This is the upright of a magazine lift. Heights are from the underside of the screw's lower bearing block; sideways distances are from the lead screw's axis, positive toward the track.

In front of it stand a 15 mm wide rail (heights 15–325, M3 holes every 40 from 30 to 310), a lower bearing block (0–14) and an upper one (330–355). Each block takes two M5 screws at ±24 and two 5 mm pins at ±15, at heights 7 and 342.5. The blocks' rear faces lie 32 behind the axis, and the rail's base 33.

A side plate meets it at +111: M5 screws at heights 20, 115, 245 and 320, pins at 35 and 150. A gusset behind, on the centre line, takes M5 at 90, 210 and 290. Two M8 × 1 switches look forward at +24, heights 29 and 316. Cables must pass through.

Worst load: 20 N m tilting the rail, from a hand on the clamp. 30 a year.

Rail, bearing blocks and switches all have to line up, so one flat plate carries them. I mill it from precision aluminium plate, 12 mm thick, 145 mm wide and 355 mm high.

The rail lies in a groove 1 mm deep and 15.5 mm wide. It is pushed against one wall, which makes it straight without a gauge. The gusset's screws enter from that groove, between the rail's own holes, with their heads sunk under the rail.

Two openings 44 mm wide let cables through. Beside them, at a gusset screw, about 91 mm of width and 11 mm of thickness remain. There 20 N m gives 20,000 / (91 × 11² / 6) = 11 MPa, even without the gusset's help.

The pin holes for the bearing blocks go right through, so pins can be pressed in from behind once the screw runs freely. The side plate's M5 threads sit in the middle of the 12 mm edge.

CAD program (OpenSCAD, mm):

```openscad
// Entry column. The underside of the lower bearing block is z = 90, the lead screw's axis is at x = -56, y = 0, and +x is forward. It is drawn with the track toward -y, and mirrored at the end.

$fn = 96;
eps = 0.01;

// M5 screws
PITCH = 0.8;
CORE = 4.2;
CLEAR = 5.5;
COUNTERBORE = 9.5;
TIGHT = 0.02;
PIN_D = 5;
PIN_LONG = 12;

RAIL_SEAT = 1;  // each rail lies in a groove, against one wall
RAIL_PLAY = 0.5;
COLUMN_X = [-100, -88];
COLUMN_Y = [-111, 34];
COLUMN_Z = [90, 445];
LIFT_RAIL_X = COLUMN_X[1] - RAIL_SEAT;
LIFT_RAIL_WIDE = 15;
HEAD_Z = [420, 445];
FOOT_Z = [90, 104];
LIMITS = [[-24, 119], [-24, 406]];
SIDE_TO_COLUMN = [110, 205, 335, 410];
SIDE_THREAD = 20 - 10 + 2 * PITCH;
COLUMN_TO_GUSSET = [180, 300, 380];
GUSSET_SUNK = 5.5;
LIFT_RAIL = [120:40:400];
LIFT_RAIL_D = 3;
COLUMN_PINS = [125, 240];

mid_x = (COLUMN_X[0] + COLUMN_X[1]) / 2;
thick = COLUMN_X[1] - COLUMN_X[0];

module box(x, y, z) {
    translate([x[0], y[0], z[0]])
        cube([x[1] - x[0], y[1] - y[0], z[1] - z[0]]);
}

// A rounded window through the column's thickness.
module pocket(y, z, radius) {
    translate([COLUMN_X[0] - eps, 0, 0])
        rotate([90, 0, 90])
            linear_extrude(thick + 2 * eps)
                offset(r = radius) offset(delta = -radius)
                    translate([y[0], z[0]])
                        square([y[1] - y[0], z[1] - z[0]]);
}

// A hole through the column's thickness.
module through(y, z, d) {
    translate([COLUMN_X[0] - eps, y, z])
        rotate([0, 90, 0])
            cylinder(d = d, h = thick + 2 * eps);
}

// Places a tool on the track-side edge, pointing into the column.
module from_side(z) {
    translate([mid_x, COLUMN_Y[0], z])
        rotate([-90, 0, 0])
            children();
}

// Blind hole that ends in the drill's point.
module drilled(d, depth) {
    rotate_extrude()
        polygon([[0, -eps], [d / 2, -eps], [d / 2, depth], [0, depth + 0.3 * d]]);
}

// Blind tapped hole, drilled three pitches deeper than the thread.
module threads(d, depth) {
    translate([0, 0, -eps]) {
        cylinder(d = CORE, h = depth + 3 * PITCH + eps);
        cylinder(d = d, h = depth + eps);
    }
}

mirror([0, 1, 0])
difference() {
    box(COLUMN_X, COLUMN_Y, COLUMN_Z);

    // lift rail's groove
    box([LIFT_RAIL_X, COLUMN_X[1] + eps],
        [-LIFT_RAIL_WIDE / 2, LIFT_RAIL_WIDE / 2 + RAIL_PLAY],
        [COLUMN_Z[0] - eps, COLUMN_Z[1] + eps]);

    // head and foot: locating pins and screws
    for (span = [HEAD_Z, FOOT_Z], s = [-1, 1]) {
        z = (span[0] + span[1]) / 2;
        through(s * 15, z, PIN_D - TIGHT);
        through(s * 24, z, CLEAR);
    }

    for (z = COLUMN_PINS)
        from_side(z) drilled(PIN_D - TIGHT, PIN_LONG / 2);

    for (z = [[120, 260], [280, 400]])
        pocket([-88, -44], z, 10);  // cable ways

    for (p = LIMITS)
        through(p[0], p[1], 8);  // M8 x 1

    // gusset screws, sunk below the rail
    for (z = COLUMN_TO_GUSSET) {
        through(0, z, CLEAR);
        translate([LIFT_RAIL_X - GUSSET_SUNK, 0, z])
            rotate([0, 90, 0])
                cylinder(d = COUNTERBORE, h = GUSSET_SUNK + eps);
    }

    for (z = LIFT_RAIL)
        through(0, z, LIFT_RAIL_D);

    for (z = SIDE_TO_COLUMN)
        from_side(z) threads(5, SIDE_THREAD);
}
```
